A motor stands out of the round side face of a robot's elbow and needs a cover that comes off for service. Heights are from that face.
- Face: rim Ø118 round a Ø107 opening, with four M4 threads on Ø102, evenly spaced, each in a Ø13 boss that reaches into the opening and ends flush with the face.
- Motor: body within radius 36 up to 16 mm high, then Ø52 up to 37 mm.
- Two plugs reach radius 48 and 36 mm high, midway between two threads. A grease nipple reaches radius 41 and 30 mm high, midway between the next two.
- The arm is hired out, so expect knocks, spray and dust (IP54).
- 300 a year. No money for a steel mould.

Knocks call for metal, and 300 a year without a steel mould points to a sand casting in A356, faced, milled, drilled and painted. The cap is Ø116 and 43 mm high with 4 mm walls. On its gasket the roof's inside is 39.4 mm above the face, 2.4 mm clear of the motor's end.

Screws through the full height would have to be over 43 mm long. Instead four notches, 16 mm wide, cut down to ears 8 mm thick, so M4 x 16 screws do and their heads lie sheltered. Behind each notch the wall bulges inward. The notches' own walls stand upright and would not leave the sand, so the notches are milled out of solid lugs, which leaves 3.5 mm of wall at the thinnest. The plugs and the nipple stand midway between these lugs.

Sides and lugs lean 2° to leave the sand. The top edge is rounded by 12 mm, which sheds knocks and leaves no thin corner. The open rim is the seat for a flat gasket.

The part in OpenSCAD (millimetres):

```openscad
// Elbow cap. Its open rim lies on z = 0, which is 0.4 above the elbow's face, on the squeezed gasket; the roof is up.

$fn = 180;

DRAFT = 1;
CLEARANCE = 4.5;  // for M4

// The cap
r = 58;
high = 43;
edge = 12;
circle_d = 102;
start = 68;

CAP_WALL = 4;
CAP_EAR = 8;
CAP_NOTCH = 16;
LUG_WALL = 5;

slot_l = 20;  // between the centres of a slot's ends
lug_top = 50;
eps = 0.01;

module at_notches() {
    for (k = [0:3])
        rotate([0, 0, start + 90 * k])
            translate([circle_d / 2, 0, 0])
                children();
}

// A slot that runs out along x from its first centre.
module slot(h, r1, r2) {
    hull()
        for (x = [0, slot_l])
            translate([x, 0, 0])
                cylinder(h = h, r1 = r1, r2 = r2);
}

// A drafted cover on its seat, with a rounded top edge.
module dish(r, high, edge, below = 0, draft = 2 * DRAFT) {
    steps = 24;
    centre = r - (high - edge) * tan(draft) - edge / cos(draft);
    rotate_extrude()
        polygon(concat(
            [[0, -below], [r + below * tan(draft), -below]],
            [for (i = [0:steps])
                let (a = draft + (90 - draft) * i / steps)
                [centre + edge * cos(a), high - edge + edge * sin(a)]],
            [[0, high]]
        ));
}

// A cover's room, less the lug behind each notch.
module room() {
    lug_r = CAP_NOTCH / 2 + LUG_WALL;
    below = 2 * eps;
    difference() {
        dish(r - CAP_WALL, high - CAP_WALL, edge - CAP_WALL, below = eps);
        at_notches()
            translate([0, 0, -below])
                slot(lug_top + below, lug_r - (lug_top + below) * tan(2 * DRAFT), lug_r);
    }
}

difference() {
    dish(r, high, edge);
    room();
    at_notches() {
        translate([0, 0, CAP_EAR])
            slot(50, CAP_NOTCH / 2, CAP_NOTCH / 2);
        translate([0, 0, -eps])
            cylinder(h = CAP_EAR + 2 * eps, d = CLEARANCE);
    }
}
```
